A small guided vehicle carries its camera on a mast built from 15 mm blocks. This part is the foot that makes the mast lean.

- Below: a flat face with a groove 4 mm round, 3 mm wide at the mouth and 3.2 mm deep. The part must grip in it.
- Above: the next block has a square stud, 3 mm high, with a 4.08 mm head on a 2.9 mm neck. It slides in from the side, square to the direction of lean.
- The upper face leans 15 degrees to the lower one.
- Both faces follow the 15 x 15 mm grid.
- Load: a 26 g camera, centred 28 mm ahead of the foot and about 40 mm above it.
- Pupils take the joint apart often, indoors.
- 1,000 a year.

The load is tiny: 0.26 N at 28 mm gives 7 N mm. What counts is a joint that slides and still grips after many rebuilds. I choose acetal, which is slippery and springy, and mould it.

The body is a 15 x 15 mm wedge. Its height at the middle is 6 mm, so the slope runs from 4 to 8 mm. The 3.2 mm deep groove then still has about 2.5 mm of plastic under it on the thin side.

The groove runs square to the lean, so the next block slides in from the side and the slope cannot make it creep out. Its ends are flared by 0.3 mm to guide the stud. The stud below is square and enters its groove either way round. Its head is 4.08 mm wide, which gives the grip in a 4 mm groove.

The mould halves open along the upper groove and part through the stud, so no slides are needed.

CAD program (CadQuery, mm):

```python
"""Angle block 15."""

import math
import cadquery as cq

GRID = 15
HALF = GRID / 2
GROOVE, MOUTH, GROOVE_MID = 4, 3, 2.1
FLAT_DEPTH = 3.2  # the shallow groove of thin blocks and cases
STUD_H, NECK = 3, 2.9
GRIP = 0.08  # a stud is this much wider than its groove; both are gauged to 0.02
TONGUE_L = 5
EDGE = 0.3
LEAD_IN, LEAD_L = 0.3, 0.6  # the ends of the grooves are flared
ANGLE_MID = {7.5: 4.3, 15: 6}  # thickness of the angle blocks at their middle
MAST_ANGLE = 15


def keyhole(d, neck, top=0, y=0):
    """The section of grooves and studs, from the face at z = 0 downward."""
    corner = math.sqrt((d / 2) ** 2 - (neck / 2) ** 2) - GROOVE_MID
    return (
        cq.Workplane("XZ", origin=(0, y, 0))
        .moveTo(-neck / 2, corner)
        .threePointArc((0, -GROOVE_MID - d / 2), (neck / 2, corner))
        .lineTo(neck / 2, top)
        .lineTo(-neck / 2, top)
        .close()
    )


def groove(depth=FLAT_DEPTH):
    """What a groove along y takes away below z = 0, with both ends flared."""
    flare = keyhole(GROOVE + 2 * LEAD_IN, MOUTH + 2 * LEAD_IN, top=1, y=HALF).extrude(
        LEAD_L + 0.1, taper=math.degrees(math.atan(LEAD_IN / LEAD_L))
    )
    return (
        keyhole(GROOVE, MOUTH, top=1)
        .extrude(HALF, both=True)
        .union(flare)
        .union(flare.mirror("XZ"))
        .intersect(cq.Workplane("XY").box(GRID, GRID, 2 * depth))
    )


def square_stud():
    """The square stud, which enters a groove either way."""
    tongue = keyhole(GROOVE + GRIP, NECK).extrude(TONGUE_L / 2, both=True)
    return tongue.intersect(tongue.rotate((0, 0, 0), (0, 0, 1), 90)).intersect(
        cq.Workplane("XY").box(TONGUE_L, TONGUE_L, 2 * STUD_H)
    )


def make_angle_block(angle):
    """A stud below, and a grooved face that rises towards +x."""
    mid, rise = ANGLE_MID[angle], HALF * math.tan(math.radians(angle))
    slanted_groove = (
        groove().rotate((0, 0, 0), (0, 1, 0), -angle).translate((0, 0, mid))
    )
    return (
        cq.Workplane("XZ")
        .polyline([(-HALF, 0), (HALF, 0), (HALF, mid + rise), (-HALF, mid - rise)])
        .close()
        .extrude(HALF, both=True)
        .edges("|Y")
        .chamfer(EDGE)
        .cut(slanted_groove)
        .union(square_stud())
    )


result = make_angle_block(MAST_ANGLE)
```
